Where a servo's lead leaves the case, three wires of 1 mm, side by side, need protection from the metal edge and a grip against pulling. The same piece should hold down the free end of the circuit board, which rests on a soft pad.

z = 0 is the wires' axis; y is measured from the case centre. The opening is 2.7 mm high, z = -1.35 to 1.35, and 4.7 mm wide, flaring to 5.5 mm over the last 1 mm before the outer face at y = 11.5. The upper case half closes it when screwed down. Nothing may stand out beyond that face.

Inside, the wall is an arc of 5.3 mm radius about y = 5.65, with 7 mm of width free. The board's upper side is at z = -4.15, and its free end is an arc of 4.8 mm radius about y = 5.75. Trail grit, -10 to 60 C; 2,000 a year.

One moulding in NBR can grip, seal against dust and act as a spring on the board.

The neck fills the opening's height and width and follows its flare, but ends 0.3 mm short of the outer face, at y = 11.2. It is moulded 3.1 mm high for a 2.7 mm opening, so closing the case squeezes it by 13 % onto the wires. Rubber keeps its volume, and the neck has no room at its sides: in a flush neck the squeeze would displace about 3 mm³, and if half of that went outward, over an end face of 12 mm², the neck would stand out about 0.12 mm beyond the case. In the shorter neck it displaces about 2.3 mm³; even if all of that goes outward, the end moves 0.2 mm and stays 0.1 mm inside the face. The three round ways are 1 mm, joined by a 0.7 mm slot, so the flat lead passes without being split.

Inside, a flange 1 mm thick and 6.5 mm wide lies against the curved wall. It is wider than the opening, so a pull on the lead cannot draw the grommet out. It reaches down to z = -4.25, 0.1 mm past the board's surface, and so presses the board onto its pad.

The mould parts at the height of the wires, and a slide forms the three ways.

The part in CadQuery (millimetres):

```python
"""Grommet."""

import cadquery as cq

CASE_L = 23
SEAM_Z = 8.2  # bottom cover to middle case
ROOM_R, ROOM_Y = 5.3, 5.65  # radius and end centres of the oval room in both covers
MOTOR_Z = 18.2
MOTOR_L = 15.5
BOARD_TOP = MOTOR_Z - MOTOR_L
WIRE_D, WIRE_Z = 1, 6.85
GROMMET_W, GROMMET_FLANGE, WIRE_WEB = 4.7, 1, 0.7
GROMMET_MOUTH, GROMMET_FLARE_L = 5.5, 1  # the notch widens outward, to the face of the case
FOOT_SQUEEZE = 0.1  # its flange holds the board's free end down on the pad
GROMMET_H = 2 * (SEAM_Z - WIRE_Z)
GROMMET_SQUEEZE = 0.4  # the middle case presses the neck onto the wires
GROMMET_SHORT = 0.3  # from the neck's end to the face of the case, as the squeeze drives rubber outward


def level(z):
    return cq.Workplane("XY").workplane(offset=z)


def notch_side():
    """The +x flank of the grommet's notch, from the room outward."""
    return [(GROMMET_W / 2, ROOM_Y + ROOM_R / 2), (GROMMET_W / 2, CASE_L / 2 - GROMMET_FLARE_L), (GROMMET_MOUTH / 2, CASE_L / 2)]


def notch_outline():
    return notch_side() + [(-x, y) for x, y in reversed(notch_side())]


def wire_way():
    """Three round ways side by side, seen along the lead."""
    return cq.Sketch().rect(2 * WIRE_D, WIRE_WEB).rarray(WIRE_D, WIRE_D, 3, 1).circle(WIRE_D / 2).reset().clean()


def grommet_body():
    """A flared neck in the notch, and a flange inside that stands on the board; the lead runs at z = 0."""
    neck = (
        level(GROMMET_H / 2 + GROMMET_SQUEEZE)
        .polyline(notch_outline())
        .close()
        .extrude(-GROMMET_H - GROMMET_SQUEEZE)
    )
    flange = (
        level(GROMMET_H / 2)
        .slot2D(2 * (ROOM_Y + ROOM_R), 2 * ROOM_R, 90)
        .extrude(BOARD_TOP - FOOT_SQUEEZE - SEAM_Z)
    )
    inside_r = ROOM_R - GROMMET_FLANGE
    inside = level(0).slot2D(2 * (ROOM_Y + inside_r), 2 * inside_r, 90).extrude(CASE_L / 2, both=True)
    limits = cq.Workplane("XY").box(
        GROMMET_MOUTH + GROMMET_FLANGE, CASE_L / 2 - GROMMET_SHORT, CASE_L, centered=(True, False, True)
    )
    return neck.union(flange).cut(inside).intersect(limits)


wires = cq.Workplane("XZ").placeSketch(wire_way()).extrude(-CASE_L)

result = grommet_body().cut(wires)
```
